A conveyor roller on a driverless vehicle is a smooth metal tube, 45 mm across, and needs a covering that grips plastic crates of up to 50 kg. The covering has 527 mm of length, up to the shoulder of a 48 mm drive head whose belts run 23 mm from the axis and must not touch the crate. One roller may carry all 490 N for a moment, the crate is driven with 40 N and has to be held against 100 N in curves and stops, and 250 pieces are wanted a year for use at 5 to 40 °C.

Holding 100 N under 490 N asks for a friction of about 0.2. Bare metal on a plastic crate can't promise that, while soft polyurethane has plenty to spare and wears well.

The length is constant and the section is a plain ring, so I cut the sleeve from TPU hose and need no mould. It is 527 mm long and 48 mm outside before it is fitted. Stretched over the tube it stands slightly above the drive head, which keeps the crate at least 1 mm clear of the belts.

The bore is 44.4 mm, 0.6 mm under the tube. Pushed on, the hose stretches by 1.4% and holds itself along the whole length, without glue. A worn sleeve can be pulled off and replaced.

The wall is 1.8 mm. That is enough to grip and to quieten the roller, and thin enough that a full crate sinks in very little.

The model, in CadQuery:

```python
"""Roller sleeve."""

import cadquery as cq

ROLLER_D = 48
ROLLER_HALF = 308
ROLLER_TUBE = 45
ROLLER_LIP = 3
HEAD_Y = 222
SLEEVE_GRIP = 0.6

outside = ROLLER_D
inside = ROLLER_TUBE - SLEEVE_GRIP
length = HEAD_Y + ROLLER_HALF - ROLLER_LIP

result = (
    cq.Workplane("XY")
    .circle(outside / 2)
    .circle(inside / 2)
    .extrude(length)
)
```
